A 1.5 m reflector turns round a fixed lamp holder 26 mm in diameter. This part carries it and drives it. Heights in mm from the bearing's top face.
- Bearing 35 × 47 × 7, from 0 down to −7.
- Gear, bore 35, from −7.2 to −33: key 4 × 4 × 14 at 0°, centred at −22, circlip 35 × 1.5 below. A plate lies at −41.
- Deck hole 44 across; a V-ring for 55 mm shafts wipes the deck at +3.
- Reflector's end disc: +11 to +17, bore 39.5, three 5.5 holes at radius 24, at 90°, 180° and 270°, for M4 shoulder screws. It may sit 1° out of square and must not force the bearing.
- The holder's V-ring wipes a flat face at +18, 38 across.
- 24 N weight, 75 N sideways, 2.2 N m.
- 1,200 a year.

Everything is concentric, so the hub is turned from 6061 tube with journal, flange and bore in one chucking. The 28 mm bore clears the holder by 1 mm all round.

The disc rests on a raised seat only 42 mm across and 1 mm high, inside the screw circle. On so narrow a seat it can rock into line instead of tilting the bearing. A 39.2 mm pilot centres it. Above that a 38.6 mm rim stands 1 mm over the disc and gives the holder's seal its 38 mm flat.

The flange is 56 mm across, carries the deck's V-ring and has three M4 threads. Below it a 38 mm neck passes through the deck and forms the bearing's shoulder. The journal is 35.01 mm for a press fit; the gear's seat is 34.96 mm so that the gear slides on.

The wall there is 3.5 mm, so the keyseat is only 2 mm deep. At 2.2 N m the key carries 126 N, about 6 MPa on its side.

The model, in CadQuery:

```python
"""Lower hub. Stays in the deck when its reflector is taken off; z = 0 is the top of its flange, 10 over the bearing's top face. The disc rests on the narrow seat, and three shoulder screws drive it
without clamping it: a bowed reflector aligns itself to the pivot at its top end, and tilts the bearing only by its weight, with 0.5 N m"""

import math
import cadquery as cq

EDGE = 0.5  # lead-in chamfers and broken edges
LOWER_TOP = 273  # the bearing's top face; this and the heights named _Z are taken from the floor
BEARING_D = 35
BEARING_W = 7
GEAR_Z = 240
KEY_W, KEY_L, KEY_Z, KEY_DEPTH = 4, 14, 251, 2  # DIN 6885 A, a small size for the hollow hub
CLIP_GROOVE_D = 33
CLIP_GROOVE_W = 1.6
SHELL_Z = 290
DISC_T = 6
DISC_SCREW_R = 24
DISC_SCREW_ANGLES = (90, 180, 270)
SWIVEL_D, SWIVEL_H = 42, 1  # the narrow seat on which the lower disc rocks
HUB_Z = SHELL_Z - DISC_T - SWIVEL_H
FLANGE_D, FLANGE_T, HUB_PILOT_D, HUB_PILOT_H = 56, 6, 39.2, 3
HUB_END_Z, HUB_BORE, NECK_D = 235, 28, 38
RIM_D, RIM_H, RIM_EDGE = 38.6, 8, 0.3  # stands over the disc; its top is the counterface of the lamp holder's V-ring VA-25, flat to 38


def polar(r, angle):
    return (r * math.cos(math.radians(angle)), r * math.sin(math.radians(angle)))


DISC_SCREWS = [polar(DISC_SCREW_R, a) for a in DISC_SCREW_ANGLES]
LOWER_HUB_L = HUB_Z - HUB_END_Z
JOURNAL_D, GEAR_SEAT_D = BEARING_D + 0.01, BEARING_D - 0.04  # k5 in the bearing

flange, pilot, rim, neck, journal, seat, groove = FLANGE_D / 2, HUB_PILOT_D / 2, RIM_D / 2, NECK_D / 2, JOURNAL_D / 2, GEAR_SEAT_D / 2, CLIP_GROOVE_D / 2
shoulder, gear, end = LOWER_TOP - HUB_Z, GEAR_Z - HUB_Z, -LOWER_HUB_L
hub = (
    cq.Workplane("XZ")
    .polyline([(HUB_BORE / 2, RIM_H), (rim - RIM_EDGE, RIM_H), (rim, RIM_H - RIM_EDGE), (rim, HUB_PILOT_H + pilot - rim), (pilot, HUB_PILOT_H), (pilot, SWIVEL_H),
               (SWIVEL_D / 2, SWIVEL_H), (SWIVEL_D / 2, 0), (flange - EDGE, 0), (flange, -EDGE), (flange, -FLANGE_T), (neck, -FLANGE_T), (neck, shoulder), (journal, shoulder), (journal, shoulder - BEARING_W),
               (seat, shoulder - BEARING_W - 1), (seat, gear), (groove, gear), (groove, gear - CLIP_GROOVE_W), (seat, gear - CLIP_GROOVE_W), (seat, end + EDGE),
               (seat - EDGE, end), (HUB_BORE / 2 + EDGE, end), (HUB_BORE / 2, end + EDGE)])
    .close()
    .revolve(360, (0, 0, 0), (0, 1, 0))
)
keyway = (
    cq.Workplane("YZ")
    .workplane(offset=BEARING_D / 2 - KEY_DEPTH)
    .center(0, KEY_Z - HUB_Z)
    .slot2D(KEY_L + 0.2, KEY_W, 90)
    .extrude(KEY_W)
)
screw_holes = cq.Workplane("XY").pushPoints(DISC_SCREWS).circle(2).extrude(-FLANGE_T)

result = hub.cut(keyway).cut(screw_holes)
```
